- Keeps hosed water (IP56) out of a motor's terminal box, between a cast cover and a milled rim.
- Datum: the middle of the cover. Both parts are 85 mm square, with corners relieved from (42.5, 26.6) to (29.4, 29.4).
- The rim is about 3 mm wide along the sides and widens to bosses that reach 5.4 mm inboard of each cover screw.
- Cover screws: four M3 on 46.8 × 77 mm. Round each, a foot of the cover reaches 2.6 mm inboard and holds the gap at 0.8 mm.
- Inside the rim the cover has a round lip, 78 mm across.
- The cover comes off whenever the cable is changed, and the gasket must stay with it.
- 20,000 a year.

Only the screws press the cover down, and an as-cast face is not perfectly flat, so the seal must be soft. I use closed-cell silicone foam, 1.2 mm thick. In the 0.8 mm gap it is squeezed by a third, and the feet keep anyone from crushing it further.

Its adhesive back holds it to the cover when the box is opened. The part is flat and has one thickness, so a steel-rule die cuts it from sheet.

The band is 3.1 mm wide and follows the outline 0.1 mm inside the edge. At each screw it turns inboard round a notch that clears the foot by 0.1 mm. The screws thus stay outside the sealed room and need no seals of their own. At least 2.7 mm of boss still lies under the band there.

The model, in OpenSCAD:

```openscad
// Cover gasket.

$fn = 96;

BODY = 85;
RELIEF_START = 26.6;  // where a relief leaves the flat side
RELIEF_ROOT = 29.4;
EAR_R = 4.5;
RELIEF_R = 6;
GASKET_T = 1.2;  // self-adhesive closed-cell silicone foam, to 200 C, squeezed by a third
GASKET_W = 3.1;
COVER_FOOT_R = 2.6;
COVER_SCREW_PITCH = [46.8, 77];

// A point of the XY plane, turned about the axis.
function turned(point, angle) = [
    point[0] * cos(angle) - point[1] * sin(angle),
    point[0] * sin(angle) + point[1] * cos(angle)
];

// The body's section as corners, counter-clockwise.
function body_corners() =
    let (quarter = [[BODY / 2, RELIEF_START], [RELIEF_ROOT, RELIEF_ROOT], [RELIEF_START, BODY / 2]])
    [for (k = [0:3]) for (point = quarter) turned(point, 90 * k)];

module body_section(inset = 0) {
    offset(delta = -inset)
        // ears
        offset(r = EAR_R) offset(delta = -EAR_R)
            // relief roots
            offset(r = -RELIEF_R) offset(delta = RELIEF_R)
                polygon(body_corners());
}

// The four corners round the cover's screws, from so far inboard of them outward.
module screw_corners(reach) {
    r = reach - 0.1;
    for (x = [-1, 1], y = [-1, 1])
        translate([x * (COVER_SCREW_PITCH[0] / 2 + reach), y * (COVER_SCREW_PITCH[1] / 2 + reach)])
            offset(r = r)
                square(4 * reach - 2 * r, center = true);
}

// Stuck to the cover, it seals inboard of the screws; its notches lie round the cover's feet
notch = COVER_FOOT_R + 0.1;

module opening() {
    difference() {
        body_section(0.1 + GASKET_W);
        screw_corners(notch + GASKET_W);
    }
}

linear_extrude(height = GASKET_T)
    difference() {
        body_section(0.1);
        opening();
        screw_corners(notch);
    }
```
